In a laboratory autosampler, a folded sheet frame stands on two inward feet and a rear flange. This part holds one foot down on the housing floor.

- The foot is 2 mm sheet, 22 mm wide from the frame's outer face and 68 mm long. Its flat starts 4 mm from that face, after the bend.
- Two M4 screws come up through base, floor and foot, 12 mm from the outer face, 10 and 58 mm from the foot's front edge. They stand 4.5 mm above the foot.
- When the moving carriage hits its end stop, the frame pulls up on one foot with about 90 N.
- Above the foot, a shaft support leaves 12.5 mm of height.
- The screws are turned from below, and nothing above the foot should need holding meanwhile.
- 800 a year.

Under a 90 N pull, a 2 mm foot held only at two points would lift between them and at its bend. A stiff bar spreads the clamping. I make it 15 mm wide, centred on the screws, so its edge lies 0.5 mm from where the bend ends. At 64 mm it covers nearly the whole foot.

The bar is its own nut: two M4 threads, 48 mm apart, go right through. The screws engage 4.5 mm, more than one diameter. A thickness of 6 mm takes that with 1.5 mm to spare and stays well under the support.

S235 flat bar comes in this section, so the work is a saw cut and two tapped holes in a jig. Blackening follows, which hardly changes the threads.

The part in FreeCAD (millimetres):

```python
"""Foot bar. Clamps a foot of the frame right up to its bend.
The origin lies on top of the foot, midway between the screws: 12 mm from the frame's outer face and 34 mm from the foot's front edge."""

import FreeCAD as App
import Part
from FreeCAD import Vector

FOOT_BAR = (15, 64, 6)
FOOT_BAR_PITCH = 48

w, length, h = FOOT_BAR
part = Part.makeBox(w, length, h, Vector(-w / 2, -length / 2, 0))
for y in (-FOOT_BAR_PITCH / 2, FOOT_BAR_PITCH / 2):
    part = part.cut(Part.makeCylinder(4 / 2, h, Vector(0, y, 0)))

result = part
Part.show(result)
```
